- Cross frame in a target drone's fuselage, between the rear payload bay and the servo bay. 150 a year.
- Heights are from the thrust line, widths from the midplane. The hull's inside here is 78 mm to each side and runs from −88 to +54.
- A payload floor, 4 mm thick with its underside at −69, ends at the front face. A servo tray, 6 mm thick with its underside at −52, starts at the rear face.
- On launch a 2 kg payload presses aft at 6.2 g through a foam pad, 88 mm wide, from −63 to −27.
- A hatch ledge 2.5 mm thick lines the hull above about +29. A strip of 24 × 1 mm runs along the keel.
- The crown carries a hatch screw's lug.
- Servo leads with plugs already fitted must pass along both walls.

The frame has to be solid where the payload pushes and open where leads and hands go. Laser-cut 4 mm plywood suits a flat outline with many cut-outs.

The launch load is 2 × 60.5 = 121 N, or 0.04 MPa under the pad. I keep the web closed up to −20, which is 7 mm above the pad. Above that a window leaves a rim of about 14 mm, and about 10 mm where the outline steps in for the hatch ledge. The rim closes over the crown, so the lug can be bonded to its face.

Slots of 60.3 × 4.3 and 48.3 × 6.3 mm take tabs of floor and tray with 0.15 mm of play on each side. The keel has a shallow relief for the strip.

Two ears stand in the window, 57 mm from the midplane. Each has an 11 mm hole with a 3.5 mm throat that opens inward, so a lead is pressed in sideways and its plug never has to pass.

The model, in build123d:

```python
"""Bay frame, drawn flat: x across from the midplane, y up from the thrust line, z aft from the front face.

In the hull's tables and the notes below, x runs aft, y across and z up.
"""

import math
from build123d import *

BOND = 0.1  # methacrylate adhesive between a skin and what it lies on
PLAY = 0.15  # each side of a tab in its slot
DRAFT = 0.05  # slope of all formed walls against their pull
HULL_WALL = 2
INSIDE = HULL_WALL + BOND  # what is bonded into the hull ends this far under its surface
NOSE_X = 245
HULL = [  # x, half width, keel, crown, height of the widest line
    (215, 48, -46, 42, 2),
    (320, 67, -60, 58, 8),
    (430, 82, -72, 69, 11),
    (560, 91, -82, 75, 11),
    (700, 94, -88, 76, 8),
    (860, 91, -91, 70, 1),
    (1100, 77, -89, 52, -12),
    (1340, 58, -80, 30, -21),
    (1600, 38, -63, 9, -24),
    (1842, 21, -46, -8, -25),
]
CROWN_FULL, KEEL_FULL = 3.1, 3.4  # fullness of the sections: 2 is an ellipse
FRONT_SILL = ((340, 40), (662, 64))  # ends of the hatch's lower edge, x and z
REAR_SILL = ((895, 51), (1330, 11))
SIDES = (-1, 1)  # left, right


def between(a, b, t):
    return a + (b - a) * t


def outline(corners, plane=Plane.XY):
    """A face through corners (u, v) or (u, v, radius)."""
    face = Face(Wire.make_polygon([c[:2] for c in corners]))
    for c in corners:
        if len(c) > 2:
            face = face.fillet_2d(c[2], [face.vertices().sort_by_distance((c[0], c[1], 0))[0]])
    return plane * (face if face.normal_at().Z > 0 else -face)


def box_face(us, vs):
    return outline([(us[0], vs[0]), (us[1], vs[0]), (us[1], vs[1]), (us[0], vs[1])])


def hull_row(x):
    """Half width, keel, crown and widest line at x, on smooth curves through HULL."""
    k = max(0, min(len(HULL) - 2, sum(row[0] <= x for row in HULL) - 1))

    def slope(i, j):
        if i in (0, len(HULL) - 1):
            a, b = HULL[min(i, len(HULL) - 2):][:2]
            chord = (b[j] - a[j]) / (b[0] - a[0])
            return 1.5 * chord - 0.5 * slope(1 if i == 0 else i - 1, j)
        a, b, c = HULL[i - 1:i + 2]
        return between((b[j] - a[j]) / (b[0] - a[0]), (c[j] - b[j]) / (c[0] - b[0]), (b[0] - a[0]) / (c[0] - a[0]))

    a, b = HULL[k:k + 2]
    h = b[0] - a[0]
    t = (x - a[0]) / h
    return [(1 + 2 * t) * (1 - t) ** 2 * a[j] + t * (1 - t) ** 2 * h * slope(k, j) + t * t * (3 - 2 * t) * b[j] + t * t * (t - 1) * h * slope(k + 1, j) for j in range(1, 5)]


def hull_point(row, turn, inset=0):
    """(y, z) on a section, from the crown (turn 0) over the right side to the keel (turn 1)."""
    def spot(turn):
        half, keel, crown, mid = row
        s, c = math.sin(math.pi * turn), math.cos(math.pi * turn)
        high, n = (crown - mid, CROWN_FULL) if c > 0 else (mid - keel, KEEL_FULL)
        r = (abs(s) ** n + abs(c) ** n) ** (-1 / n)
        return Vector(half * r * s, mid + (high - DRAFT * half * r * s) * r * c)

    along = (spot(turn + 1e-4) - spot(turn - 1e-4)).normalized()
    p = spot(turn) + (Vector(along.Y, -along.X) if 0 < turn < 1 else Vector(0, 2 * turn - 1)) * inset
    return p.X, p.Y


def hull_curve(row, inset, place):
    """The right half of a section; place turns (y, z) into a point."""
    points = [Vector(place(*hull_point(row, k / 16, inset))) for k in range(17)]
    origin = Vector(place(0, 0))
    ways = [(Vector(place(way, -DRAFT)) - origin) * (b - a).length for way, a, b in ((1, *points[:2]), (-1, *points[-2:]))]
    return Edge.make_spline(points, ways, parameters=list(range(17)), scale=False)


FIREWALL_X = NOSE_X - 0.2  # proud of the skin, so that the mount bears on the plywood alone


def hull_face(xs, inset):
    """The smallest section of the hull between the stations xs, laid in the flat drawing's XY plane."""
    half, keel, crown, mid = zip(*(hull_row(x) for x in xs))
    row = (min(half), max(keel), min(crown), sum(mid) / len(mid))
    face = Face(Wire([hull_curve(row, inset, lambda y, z: (side * y, z, 0)) for side in SIDES]))
    return face if face.normal_at().Z > 0 else -face


FIREWALL = (FIREWALL_X, 12)
NOSE_FRAME = (432, 6)
GEAR_FRAME = (556, 9)
PIN_FRAME = (868, 4)
BAY_FRAME = (1050, 4)
SERVO_FRAME = (1322, 4)
FRAME_RIM = 14
GEAR_Z = -69
NOSE_TRAY = (FIREWALL, NOSE_FRAME, -38, 4, (30, 56), 20)
GEAR_PLATE = (NOSE_FRAME, GEAR_FRAME, GEAR_Z, 9, (22, 56), 16)
FRONT_FLOOR = (NOSE_FRAME, GEAR_FRAME, -29, 4, (66, 76), 40)
TANK_FLOOR = (GEAR_FRAME, PIN_FRAME, GEAR_Z - 4, 4, (40, 40), 16)
REAR_FLOOR = (PIN_FRAME, BAY_FRAME, GEAR_Z, 4, (69, 63), 30)
SERVO_TRAY = (BAY_FRAME, SERVO_FRAME, -52, 6, (71, 50), 24)
DECKS = [NOSE_TRAY, GEAR_PLATE, FRONT_FLOOR, TANK_FLOOR, REAR_FLOOR, SERVO_TRAY]
BAY_EAR = (57, 3)
EAR_HOLE, EAR_RIM, EAR_THROAT = 11, 4, 3.5
STRIP_W, STRIP_T = 24, 1
STRIPS = {"Nose keel strip": (-1, 258, 431), "Keel strip": (-1, 566, 1636), "Nose crown strip": (1, 258, 329), "Crown strip": (1, 673, 885)}
BOOM_STRIP_X, BOOM_STRIP_W, BOOM_STRIP_T = (1270, 1630), 10, 1.5
BOOM_STRIPS = {"upper boom strip": (-4, -9), "lower boom strip": (-60, -45)}
COAMING_T = 2.5
COAMING_LAP = 8


def deck_slots(frame):
    return [Pos(0, z - PLAY) * box_face((-tab - PLAY, tab + PLAY), (0, max(t + 2 * PLAY, 0.75 * frame[1]))) for *frames, z, t, _, tab in DECKS if frame in frames]


def reliefs(frame):
    """What a frame's rim gives up to the strips and the coamings; the gear frame fits its coaming closely."""
    xs, gap = [frame[0], sum(frame)], 0 if frame == GEAR_FRAME else 1
    strips = [(box_face((-STRIP_W / 2 - 0.5, STRIP_W / 2 + 0.5), (30 * half, 120 * half)), STRIP_T) for half, x0, x1 in STRIPS.values() if x0 < frame[0] < x1]
    along = (frame[0] - BOOM_STRIP_X[0]) / (BOOM_STRIP_X[1] - BOOM_STRIP_X[0])
    strips += [(Pos(0, between(*zs, along)) * box_face((-120, 120), (-BOOM_STRIP_W / 2 - 2, BOOM_STRIP_W / 2 + 2)), BOOM_STRIP_T) for zs in BOOM_STRIPS.values() if 0 < along < 1]
    sills = [between(z0, z1, (frame[0] - x0) / (x1 - x0)) for (x0, z0), (x1, z1) in (FRONT_SILL, REAR_SILL) if x0 < frame[0] < x1]
    coamings = [(box_face((-120, 120), (z - COAMING_LAP - PLAY - 2 * gap, 120)), COAMING_T + gap) for z in sills]
    return [face for region, depth in strips + coamings for face in (region - hull_face(xs, INSIDE + depth + BOND)).faces()]


def frame_blank(frame):
    """A frame's outline (y, z) with the slots of the decks that end in it."""
    with BuildSketch() as blank:
        add(hull_face([frame[0], sum(frame)], INSIDE))
        for cut in deck_slots(frame) + reliefs(frame):
            add(cut, mode=Mode.SUBTRACT)
    return blank.sketch


def frame_window(frame, sill, rim=FRAME_RIM, ear=None):
    """With an ear on each side; the leads are pressed in sideways, so no plug has to pass."""
    with BuildSketch() as window:
        add(hull_face([frame[0]], HULL_WALL + rim))
        with Locations((0, sill)):
            Rectangle(300, 200, align=(Align.CENTER, Align.MIN), mode=Mode.INTERSECT)
        for side in SIDES if ear else ():
            with Locations((side * ear[0], ear[1])):
                Circle(EAR_HOLE / 2 + EAR_RIM, mode=Mode.SUBTRACT)
                Circle(EAR_HOLE / 2)
                Rectangle(2 * EAR_HOLE, EAR_THROAT, align=(Align.MAX if side > 0 else Align.MIN, Align.CENTER))
    return window.sketch


def make_frame(frame, *cuts):
    with BuildPart() as piece:
        with BuildSketch():
            add(frame_blank(frame))
            for cut in cuts:
                add(cut, mode=Mode.SUBTRACT)
        extrude(amount=frame[1])
    return piece.part


result = make_frame(BAY_FRAME, frame_window(BAY_FRAME, -20, ear=BAY_EAR))
```
